Two of these blades make one rotor of a 249 g folding drone. The rotor turns anticlockwise seen from above.

- Pivot: parallel to the shaft and 5 mm from it, on a fixed shoulder 2.8 mm across and 1.75 high. A 5.2 mm screw head closes it above, a 4.4 mm seat below.
- The other blade's pivot stands opposite, 10 mm away.
- The blade swings freely, settles outward in flight and folds back by hand.
- Thrust a rotor: 0.61 N at 8,400 rpm in hover, 1.6 N at 13,500 rpm flat out.
- Shaft torque: about 6 mN m in hover, 16 flat out.
- Tip no farther than 65 mm from the shaft; the next rotor's shaft is 131 mm away.
- It meets grass and fingers, at 0 to 40 °C.
- Four an aircraft, 200,000 a year.

A long blade hovers on the least power, so the tip goes out to 62.8 mm and leaves 5.4 mm to the next disc. The chord is widest near the root, 14.4 mm at a radius of 18.5, and narrows toward the tip. The angle falls from 19° there to 9° at the tip, because the outer part moves faster.

Glass-filled nylon, PA6-GF30, is stiff enough for a section only 1.3 mm thick at the root and about 0.9 near the tip. Injection moulding gives the twist and the 0.25 mm trailing edge without further work.

Flat out, a blade of about 0.8 g pulls 0.0008 x 0.03 x 1414² = 48 N on its pivot. The eye is 6.2 mm across with a 2.95 mm bore and 1.6 mm high, so 5.2 mm² carries it at 9 MPa. Against the 1.75 mm shoulder it keeps 0.15 mm of play and swings freely.

The model, in CadQuery:

```python
"""Anticlockwise blade."""

import math
import cadquery as cq

UP, DOWN = 1, -1
RUN = 0.15  # across, a moulded bore on a pin or a bought part
PIVOT_R = 5
BLADE_SHOULDER = (2.8, 1.75)
EYE_D, EYE_HIGH = 6.2, 1.6
BLADE_ROWS = [
    (5.6, -2.9, 2.6, 0, 1.3, 0.8, 0, 0.8),
    (8.2, -4.0, 2.7, 3, 1.3, 0.85, 0, 0.7),
    (11.3, -4.7, 4.6, 9, 1.25, 0.9, 0.1, 0.5),
    (14.6, -5.0, 7.5, 15, 1.15, 0.8, 0.35, 0.3),
    (18.5, -5.2, 9.2, 19, 1.1, 0.6, 0.6, 0.25),
    (30, -5.1, 7.9, 17, 1.05, 0.9, 0.7, 0.25),
    (45, -3.9, 6.2, 12.5, 1.0, 1.3, 0.5, 0.25),
    (58, -1.8, 4.4, 10, 0.9, 1.6, 0.3, 0.25),
    (61.2, -0.9, 3.8, 9, 0.85, 1.7, 0.2, 0.25),
    (62.8, 0.6, 2.2, 9, 0.6, 1.7, 0, 0.25),
]
AEROFOIL = [(0, 0, 0), (0, 0, 1.1), (0.2, 1.5, 1.1), (0.5, 1.6, 1.0), (0.85, 0.6, 1.1), (0.96, 0.15, 1.1), (1, 0, 0)]


def tan(degrees):
    return math.tan(math.radians(degrees))


def row_at(rows, station):
    """The sizes at a station, on a smooth curve through the rows that never overshoots them."""
    steps = [b[0] - a[0] for a, b in zip(rows, rows[1:])]
    rates = [[(v - u) / h for u, v in zip(a, b)] for a, b, h in zip(rows, rows[1:], steps)]
    slopes = [rates[0], *([2 * p * q / (p + q) if p * q > 0 else 0 for p, q in zip(a, b)] for a, b in zip(rates, rates[1:])), rates[-1]]
    k = max(i for i in range(len(steps)) if i == 0 or rows[i][0] <= station)
    t, h = (station - rows[k][0]) / steps[k], steps[k]
    return [(1 + 2 * t) * (1 - t) ** 2 * a + t * (1 - t) ** 2 * h * p + t * t * (3 - 2 * t) * b + t * t * (t - 1) * h * q for a, b, p, q in zip(rows[k], rows[k + 1], slopes[k], slopes[k + 1])]


def blade_rows():
    """Three sections from each row to the next."""
    radii = [row[0] for row in BLADE_ROWS]
    return [*(row_at(BLADE_ROWS, a + (b - a) * k / 3) for a, b in zip(radii, radii[1:]) for k in range(3)), BLADE_ROWS[-1]]


def blade_line(radius, lead, trail, pitch, thick, high, camber, edge, way):
    """Control points of the upper (1) or lower (-1) face of a section, or of its mean line (0), about the pivot."""
    rise = (trail - lead) / 2 * tan(pitch)
    return [cq.Vector(radius - PIVOT_R, lead + (trail - lead) * f, high + rise * (1 - 2 * f) + bow * camber + way * (edge + swell * (thick - edge)) / 2) for f, bow, swell in AEROFOIL]


def blade_clockwise():
    """Its eye stands on z = 0; it points along +x and leads with its -y edge."""
    sections = []
    for row in blade_rows():
        upper, lower = blade_line(*row, UP), blade_line(*row, DOWN)
        sections.append(cq.Wire.assembleEdges([cq.Edge.makeBezier(points) for points in (upper, [upper[-1], lower[-1]], lower[::-1], [lower[0], upper[0]])]))
    return (
        cq.Workplane(obj=cq.Solid.makeLoft(sections))
        .union(cq.Workplane("XY").circle(EYE_D / 2).extrude(EYE_HIGH))
        .cut(cq.Workplane("XY").cylinder(3 * EYE_HIGH, (BLADE_SHOULDER[0] + RUN) / 2))
    )


result = blade_clockwise().mirror("XZ")
```
